In a robot's arms, a fork joins each shoulder and elbow servo to the tube that it swings. Horn and idler lie 46 mm apart on one axis. Each is 28 across, with four M2.5 threads on a 22 mm circle and a pilot 8 in diameter and 2 high. The servo's case is 20.1 mm to each side of the axis and runs far back behind it; the fork swings up to 102 degrees from straight ahead. The tube, 38.1 high, lies across the fork's front and takes four M3 screws at ±7 across and ±9 up and down. A stretched, loaded arm pulls one side of the fork and pushes the other with 165 N. The servo stalls at 5.3 N m. Servos are replaced now and then. Four forks a year, indoors.

Over the pilots the servo measures 50 mm, so a fork with a close gap and round holes could never go on. I open the holes into slots 8.1 wide that flare at the leg ends. The fork slides on from the front, and the pilots stop on the axis and centre it. The gap is 46.2, 0.1 of play a side.

It is a U of 2.28 mm 5052, laser-cut and bent twice, 30 wide with round ends. The web's outer face lies 27 from the axis. At 102 degrees its inner edge then still clears the case: 24.72 x sin 102° - 15 x 0.208 = 21.1 against 20.1.

The 165 N act 15.2 mm outside the tube's screws. Across that row 23.2 mm of web is left: 165 x 15.2 x 6 / (23.2 x 2.28²) = 125 MPa, below the yield of about 190. That holds for a force along the fork. At full stretch it comes mostly from the side and twists the web, so that case is to be tested under load.

The part in CadQuery (millimetres):

```python
"""Large yoke."""

import cadquery as cq

HEAVY = 2.28
CLEAR = {2: 2.4, 2.5: 2.9, 3: 3.4, 4: 4.5, 5: 5.5, 6: 6.6}
LARGE = dict(horn=23, pilot=8, pcd=22, m=2.5)
FORK_PLAY = 0.1
YOKE_REACH = 27
WEB_HOLES = (14, 18)

servo = LARGE
reach = YOKE_REACH
t = HEAVY
wide = 30

high, r, seat = servo["horn"] + FORK_PLAY + t, wide / 2, (servo["pilot"] + FORK_PLAY) / 2

# Round-ended block with the outside of the two bends
body = (
    cq.Workplane("XY")
    .moveTo(0, -r)
    .lineTo(reach, -r)
    .lineTo(reach, r)
    .lineTo(0, r)
    .threePointArc((-r, 0), (0, -r))
    .close()
    .extrude(high, both=True)
    .edges("|Y and >X")
    .fillet(2 * t)
)

# Space between the legs, with the inside of the bends
gap = (
    cq.Workplane("XY", origin=(-r - 1, 0, 0))
    .box(reach - t + r + 1, wide + 2, 2 * (high - t), centered=(False, True, True))
    .edges("|Y and >X")
    .fillet(t)
)

# Pilot seat, open to the round end through a flared mouth
mouth = (
    cq.Workplane("XY")
    .moveTo(0, seat)
    .lineTo(4 - r, seat)
    .lineTo(-r - 1, seat + 2.5)
    .lineTo(-r - 1, -seat - 2.5)
    .lineTo(4 - r, -seat)
    .lineTo(0, -seat)
    .threePointArc((seat, 0), (0, seat))
    .close()
    .extrude(high + 1, both=True)
)

web = (
    cq.Workplane("YZ", origin=(reach - t, 0, 0))
    .rarray(*WEB_HOLES, 2, 2)
    .circle(CLEAR[3] / 2)
    .extrude(8)
)

legs = (
    cq.Workplane("XY")
    .polarArray(servo["pcd"] / 2, 45, 360, 4)
    .circle(CLEAR[servo["m"]] / 2)
    .extrude(high + 1, both=True)
)

result = body.cut(gap).cut(mouth).cut(web).cut(legs)
```
